- Closes a gear room in the side of a sewer crawler's body and carries a removable wheel arm. 200 a year.
- Datum: middle shaft's axis on the body's face; u along, v up, z outward.
- Room opening: circles of radius 22.3 at u = −100, 0 and 100, and of 33.3 at (±50, 11.25). Gas inside at 1.5 bar.
- At u = ±100: bearing 24 × 6 from z = 0, shaft seal 22 × 7 at z = 6.5 to 13.5, then a turning coupling of 22 diameter from z = 16.
- At the centre: bearing 28 × 7, z = 11 to 18; the shaft ends inside.
- Fixed 8 mm idler pins at (±50, 11.25) end at z = 5.5 and need support.
- Arm: tubes of 30 bore seat at z = 8, u = ±100. M8 bolts at (±50, −18) reach in to z = 9.5 and pull 12 kN each, against spacers of 22 diameter. These end at z = 21.1 until the bolts draw them home, so that the tubes seat first.
- Sewage outside; arms are changed often.

The arm is bolted here again and again, in sewage, so I mill the cover from 304. Each M8 thread holds 12 kN over 11.5 mm: 12,000 / (0.5 × π × 8 × 11.5) = 83 MPa in shear.

The plate is 8 mm thick, which puts the tubes' seat in place. Only where depth is needed do bosses rise 13 mm more:

- 29.95 mm bosses guide the tubes and hold the seals.
- A 36 mm boss houses the middle bearing and stays closed, with a 2.4 mm floor, so that shaft needs no seal.
- 22 mm bosses meet the spacers; their height is held to ±0.03.

The pin holes are blind, 6 deep, and 8.06 wide, so the cover goes over both pins despite position errors. All seats are bored from the joint side in one set-up. A groove of 2.7 × 1.5 follows the room's outline for a 2 mm cord, and seven countersunk M4 screws stand outside it.

The part in CadQuery (millimetres):

```python
"""Side cover."""

import math
import cadquery as cq


def polar(radius, angle):
    return radius * math.cos(math.radians(angle)), radius * math.sin(math.radians(angle))


PITCH = {2: 0.4, 2.5: 0.45, 3: 0.5, 4: 0.7, 5: 0.8, 6: 1, 8: 1.25}
CLEAR = {2: 2.4, 2.5: 2.9, 3: 3.4, 4: 4.5, 5: 5.5, 6: 6.6, 8: 9}
SUNK_HEAD = 2.24  # ISO 10642: head over thread
POINT = 140  # angle of the drills
LEAD = 0.5
EDGE = 0.3
SLIP = 0.05
H7 = 0.01
END_PLAY = 0.1
PIN_PLAY = 0.06
CORD_W = 2.7
CORD_DEEP = 1.5
CORD_OFF = 2.6
B6901 = (12, 24, 6)
B6902 = (15, 28, 7)
AXLE_SEAL = (12, 22, 7)
INPUT_SEAL = (20, 30, 7)
AXLE_Y = 100
ARM_X = 90
ARM_T = 30
ENDS = (1, -1)
ARM_BOLTS, ARM_BOLT, ARM_BOLT_SINK = [(e * 50, -18) for e in ENDS], (8, 60), (14, 8.5)  # they draw each arm to the body with 2 x 12 kN
SPACER_D = 22
BODY_X = 42
BELLY = -30
ROOF = 50
SIDE_MODULE = 1.25
AXLE_TEETH = 32
IDLER_TEETH = 50
IDLER_UP = math.sqrt((SIDE_MODULE * (AXLE_TEETH + IDLER_TEETH) / 2) ** 2 - (AXLE_Y / 2) ** 2)
SIDE_SHAFTS = [(-AXLE_Y, 0), (0, 0), (AXLE_Y, 0)]
SIDE_IDLERS = [(e * AXLE_Y / 2, IDLER_UP) for e in ENDS]
AXLE_POCKET_R = 22.3
IDLER_POCKET_R = 33.3
SIDE_WAIST_R = 6
SIDE_PIN = (8, 22)
SIDE_T, SIDE_Y, SIDE_R, SIDE_BOSS, SIDE_LIP, COUPLING_ROOM, DRIVE_BOSS_D = 8, 140, 6, 13, (16, 1.5), (24, 6), 36
SIDE_SCREWS = [(e * u, v) for e in ENDS for u, v in ((78, -21), (131, -16), (112, 36))] + [(0, 36)]
COVER_BEARING_X = 53
STANDOFF_X = BODY_X + SIDE_T
AXLE_SEAL_X = STANDOFF_X + SIDE_BOSS - COUPLING_ROOM[1] - SIDE_LIP[1]
AXLE_SEAT, INPUT_SEAT = ((outside + H7, width) for _, outside, width in (B6901, B6902))


def stations(steps, start=0):
    """Steps (diameter, length) laid end to end: (diameter, from, to)."""
    out = []
    for d, length in steps:
        out.append((d, start, start + length))
        start += length
    return out


def turned(line):
    """A line (radius, z), closed along the axis and turned about it."""
    line = [(0, line[0][1])] * (line[0][0] > 0) + list(line) + [(0, line[-1][1])] * (line[-1][0] > 0)
    return cq.Workplane("XZ").polyline(line).close().revolve(360, (0, 0), (0, 1))


def tip(d):
    return d / 2 / math.tan(math.radians(POINT / 2))


def tap_depths(d, screw):
    """Depth of the thread and of its core hole for a screw that enters so far."""
    pitch = PITCH[d]
    return round(screw + 1.5 * pitch + 0.1, 1), round(screw + 3 * pitch + 0.3, 1)


def tapped(d, screw):
    """A blind thread, down from its place, for a screw that enters so far."""
    core, (thread, hole) = d - PITCH[d], tap_depths(d, screw)
    return turned([(d / 2, 0), (d / 2, -thread), (core / 2, -thread), (core / 2, -hole), (0, -hole - tip(core))])


def seat(*steps):
    """Bored steps (diameter, depth) down from their place, with a lead-in."""
    line = [point for d, z0, z1 in stations(steps) for point in ((d / 2, -z0), (d / 2, -z1))]
    return turned([(line[0][0] + LEAD, 0), (line[0][0], -LEAD), *line[1:]])


def seat_from_below(*steps):
    return seat(*steps).rotate((0, 0, 0), (1, 0, 0), 180)


def lobes(circles, waist, grow=0):
    """The outline round a chain of circles (x, y, radius), with rounded waists; grow moves it outward."""
    ring, necks = circles + circles[-2:0:-1], []
    for (x0, y0, r0), (x1, y1, r1) in zip(ring, ring[1:] + ring[:1]):
        a, b = cq.Vector(x0, y0), cq.Vector(x1, y1)
        span, way = (b - a).Length, (b - a).normalized()
        along = ((r0 + waist) ** 2 - (r1 + waist) ** 2 + span**2) / (2 * span)
        centre = a + way * along + cq.Vector(way.y, -way.x) * math.sqrt((r0 + waist) ** 2 - along**2)
        p, q = ((c - centre).normalized() for c in (a, b))
        necks.append([(centre + v * (waist - grow)).toTuple()[:2] for v in (p, (p + q).normalized(), q)])
    outline = cq.Workplane("XY").moveTo(*necks[-1][2])
    for (x, y, r), before, neck in zip(ring, necks[-1:] + necks, necks):
        a, b = (math.degrees(math.atan2(v - y, u - x)) for u, v in (before[2], neck[0]))
        dx, dy = polar(r + grow, a + (b - a) % 360 / 2)
        outline = outline.threePointArc((x + dx, y + dy), neck[0]).threePointArc(neck[1], neck[2])
    return outline.close()


def side_outline(grow=0):
    return lobes(sorted([(u, v, AXLE_POCKET_R) for u, v in SIDE_SHAFTS] + [(u, v, IDLER_POCKET_R) for u, v in SIDE_IDLERS]), SIDE_WAIST_R, grow)


outer_face = cq.Workplane("XY", origin=(0, 0, SIDE_T))

cover = (
    cq.Workplane("XY")
    .moveTo(0, (BELLY + ROOF - EDGE) / 2)
    .rect(2 * SIDE_Y, ROOF - EDGE - BELLY)
    .extrude(SIDE_T)
    .edges("|Z")
    .fillet(SIDE_R)
    .copyWorkplane(outer_face)
    .pushPoints(SIDE_SHAFTS[::2])
    .circle((INPUT_SEAL[1] - SLIP) / 2)  # carries the standoff
    .extrude(SIDE_BOSS)
    .copyWorkplane(outer_face)
    .circle(DRIVE_BOSS_D / 2)
    .extrude(SIDE_BOSS)
    .copyWorkplane(outer_face)
    .pushPoints(ARM_BOLTS)
    .circle(SPACER_D / 2)
    .extrude(SIDE_BOSS)
    .edges(">Z")
    .chamfer(LEAD)
)

# the seal's groove, whose middle lies CORD_OFF outside the opening
groove = side_outline(CORD_OFF + CORD_W / 2).extrude(CORD_DEEP).cut(side_outline(CORD_OFF - CORD_W / 2).extrude(CORD_DEEP))
cover = cover.cut(groove)

axle_seat = seat_from_below((AXLE_SEAT[0], AXLE_SEAT[1] + END_PLAY), (AXLE_SEAL[1], AXLE_SEAL_X - BODY_X - AXLE_SEAT[1] - END_PLAY), SIDE_LIP)
coupling_room = seat(COUPLING_ROOM)
for x, y in SIDE_SHAFTS[::2]:
    cover = cover.cut(axle_seat.translate((x, y, 0)))
    cover = cover.cut(coupling_room.translate((x, y, SIDE_T + SIDE_BOSS)))

cover = cover.cut(seat_from_below((INPUT_SEAT[0], COVER_BEARING_X + B6902[2] + END_PLAY - BODY_X), (24, 0.5)))

arm_thread = tapped(ARM_BOLT[0], ARM_BOLT[1] + ARM_BOLT_SINK[1] - (ARM_X + ARM_T - STANDOFF_X - SIDE_BOSS))
for x, y in ARM_BOLTS:
    cover = cover.cut(arm_thread.translate((x, y, SIDE_T + SIDE_BOSS)))

pin_seat = seat_from_below((SIDE_PIN[0] + PIN_PLAY, SIDE_T - 2))
for x, y in SIDE_IDLERS:
    cover = cover.cut(pin_seat.translate((x, y, 0)))

# clearance holes and countersinks for ISO 10642 screws
cover = cover.copyWorkplane(outer_face).pushPoints(SIDE_SCREWS).cskHole(CLEAR[4], SUNK_HEAD * 4, 90)

result = cover
```
